Load arm for a driverless stacker, used in pairs. Measure from the front face of the carriage bars and from the floor with the carriage down, in mm.

- Each arm carries 750 kg with its centre 500 ahead of its own upright face, and must survive three times that as a proof load.
- Carriage bars to ISO 2328 class 2A: 407 over both, lower edge at 106, which is 76 above the arm's underside.
- Hooks are welded to the arm's back, at heights 81.4 to 105.4 and 513 to 537, each 100 wide.
- Pallets are up to 1,200 deep. Support at least three quarters of that without coming out behind.
- Pallet entries are open from 22 to 120 above the floor and from 80 to 370 each side of the truck's middle. Entry is automatic, with some sideways error.
- 400 a year.

Bending at the heel decides this part. A section of 122 × 40 mm has a modulus of 32,533 mm³, so the rated load gives 7,350 × 520 / 32,533 = 117 MPa in the straight shank. On the inside of the bend, between radii of 27 and 67 mm, the curve raises this 1.4 times, to 165 MPa, and the proof load gives 495 MPa. Plain structural steel would yield, so I use 42CrMo4, hardened and tempered after the hooks are welded on. At this thickness it yields at about 650 MPa.

It starts as flat bar, bent hot at the heel. The grain follows the bend, and the inside radius of 27 mm avoids a sharp root where the stress is highest.

The blade is 1,070 mm long, 89 % of a 1,200 mm pallet. Lowered, it lies 30 to 70 mm above the floor, inside the entry. Its underside rises at 3° over the last 570 mm or so, down to a 10 mm tip, and the nose narrows by 32 mm on each side over 110 mm. A thin, narrow tip forgives errors of height and position.

The shank ends at 543 mm, 6 mm above the upper hook, which leaves a ledge for its weld.

CAD program (CadQuery, mm):

```python
"""Fork."""

from math import radians, tan
import cadquery as cq

EDGE_BREAK = 0.25  # chamfer on the arm's square edges
FORK_L = 1070
FORK_W = 122
FORK_T = 40
FORK_Z = 30
FORK_TIP = 10
FORK_SLOPE = 3
FORK_NOSE, HEEL_R, TAPER_R = (110, 32), 27, 500
FORK_TAPER = (FORK_T - FORK_TIP) / tan(radians(FORK_SLOPE))
BAR_X = -75
BAR_SPAN = 407
BAR_RISE = 76
BAR_BOTTOM = FORK_Z + BAR_RISE
BAR_TOP = BAR_BOTTOM + BAR_SPAN
HOOK_T = 24


def outline(*corners):
    """A polygon sketch; a corner (x, y, r) is rounded."""
    points = [c[:2] for c in corners]
    sketch = cq.Sketch().polygon(points + points[:1])
    for x, y, r in (c for c in corners if len(c) == 3):
        sketch = sketch.vertices(cq.selectors.NearestToPointSelector((x, y, 0))).fillet(r).reset()
    return sketch


def make_fork(edge=EDGE_BREAK):
    """Lies on its side: y is the height above the floor and z the width. The bars' front face is at x = -75, and the blade points to -x."""
    face, blade, tip, top = BAR_X - FORK_T, FORK_Z + FORK_T, BAR_X - FORK_T - FORK_L, BAR_TOP + HOOK_T + 6
    profile = outline(
        (tip + FORK_TIP * tan(radians(FORK_SLOPE)), blade),
        (tip, blade - FORK_TIP),
        (tip + FORK_TAPER, FORK_Z, TAPER_R),
        (BAR_X, FORK_Z, HEEL_R + FORK_T),
        (BAR_X, top),
        (face, top),
        (face, blade, HEEL_R),
    )
    fork = cq.Workplane("XY").placeSketch(profile).extrude(FORK_W)

    for side, s in ((0, 1), (FORK_W, -1)):  # the tip narrows
        fork = fork.cut(
            cq.Workplane("XZ", origin=(0, blade, 0))
            .polyline([(tip, side), (tip + FORK_NOSE[0], side), (tip, side + s * FORK_NOSE[1])])
            .close()
            .extrude(FORK_T)
        )

    # square edges only, not the tangent lines or the blunt corners of the nose
    return (
        fork.edges("not (|Y or |Z)")
        .add(fork.edges("|Y").filter(lambda e: e.Center().x > face - 1))
        .add(fork.edges("|Z").filter(lambda e: e.Center().x < tip + 1 or e.Center().y > top - 1))
        .chamfer(edge)
    )


result = make_fork()
```
